This pin hinges a float on a pool cleaner. The float's fork has two ears, each 4.45 mm thick at the hole, either side of a PP lug 8 mm thick; the datum is the lug's middle. The ears' inner faces lie at ±4.38 mm there and their outer ones at ±8.82 mm; without their draft the ears would be 4.8 mm thick, from ±4.2 mm to ±9 mm. The hole is 6.2 mm in the first ear, 6.3 mm in the lug and 5.2 mm in the second ear, which has a short lead-in cone on its inner side. The float swings freely through 87° and lifts with 1.2 N; sideways knocks go from the ears' faces straight into the lug. The pin goes in by hand from one side, without tools, and must not work out in chlorinated water. We need 30,000 a year.

A snap pin needs no second piece and no tool. Acetal is springy and runs well on PP, and the pin is injection moulded lying down, so that slit and barbs need no slide.

The head is 8.5 mm across. The shank is 6 mm through the first ear and the lug, then steps to 5 mm for the second ear. Beyond that ear two barbs stand 0.5 mm proud, with about 0.55 mm of end play on the drafted ears (18.2 - 17.64), so that the float stays free.

A slit 1.8 mm wide runs from the lug's middle to the tip and makes two prongs, 8.7 mm long up to the barbs. Each bends by 0.5 mm to pass the 5.2 mm hole: 1.5 x 2.1 x 0.5 / 8.7² = 2.1 % strain. The barbs lie between flats 3.4 mm apart. Full round barbs would stay about 5.7 mm wide along the slit and jam. Two flutes core out the solid part of the shank.

The part in CadQuery (millimetres):

```python
"""Float pin. Headed pin along z with a slit end. Its two barbs lie between flats, so that they close to less than the ear's hole"""

import cadquery as cq

SIDES = (1, -1)
LUG_THICK = 8
EAR_THICK = 4.8
EAR_PLAY = 0.2
FORK_HALF = LUG_THICK / 2 + EAR_PLAY + EAR_THICK
PIN_D, PIN_NECK_D, PIN_BARB, PIN_HEAD_D, PIN_HEAD, PIN_TIP, PIN_SLIT = 6, 5, 0.5, 8.5, 1.6, 3, 1.8
PIN_SLIT_FROM = 0.5
PIN_PLAY = 0.2
PIN_FLATS = 3.4
PIN_WEB = 2

step, barb, neck = FORK_HALF - EAR_THICK - 0.1, FORK_HALF + PIN_PLAY, PIN_NECK_D / 2
barbs = (
    cq.Workplane("XZ")
    .polyline([(0, barb), (neck + PIN_BARB, barb + 0.05), (neck + PIN_BARB, barb + 0.6), (neck - 0.35, barb + PIN_TIP - 0.1), (0, barb + PIN_TIP - 0.1)])
    .close()
    .revolve(360, (0, 0, 0), (0, 1, 0))
    .intersect(cq.Workplane("XY").box(PIN_HEAD_D, PIN_FLATS, 4 * FORK_HALF))
)

head = [(0, -FORK_HALF - PIN_HEAD), (PIN_HEAD_D / 2 - 1, 0.1 - FORK_HALF - PIN_HEAD), (PIN_HEAD_D / 2, 0.8 - FORK_HALF - PIN_HEAD), (PIN_HEAD_D / 2, -FORK_HALF - 0.05), (PIN_D / 2, -FORK_HALF)]
shank = [(PIN_D / 2, step - 0.5), (neck, step), (neck, barb + 1), (neck - 0.5, barb + PIN_TIP), (0, barb + PIN_TIP + 0.1)]
slit = (
    cq.Workplane("XZ")
    .center(0, barb + PIN_TIP)
    .slot2D(2 * (barb + PIN_TIP - PIN_SLIT_FROM), PIN_SLIT, 90)
    .extrude(PIN_D, both=True)
)
float_pin = (
    cq.Workplane("XZ")
    .polyline([*head, *shank])
    .close()
    .revolve(360, (0, 0, 0), (0, 1, 0))
    .union(barbs)
    .cut(slit)
)
# Two flutes core out the shank
for side in SIDES:
    flute = (
        cq.Workplane("XZ")
        .workplane(offset=side * PIN_WEB / 2)
        .center(0, (PIN_SLIT_FROM - PIN_WEB - FORK_HALF + 0.5) / 2)
        .slot2D(FORK_HALF - 0.5 + PIN_SLIT_FROM - PIN_WEB, PIN_SLIT, 90)
        .extrude(side * PIN_D / 2)
    )
    float_pin = float_pin.cut(flute)

result = float_pin
```
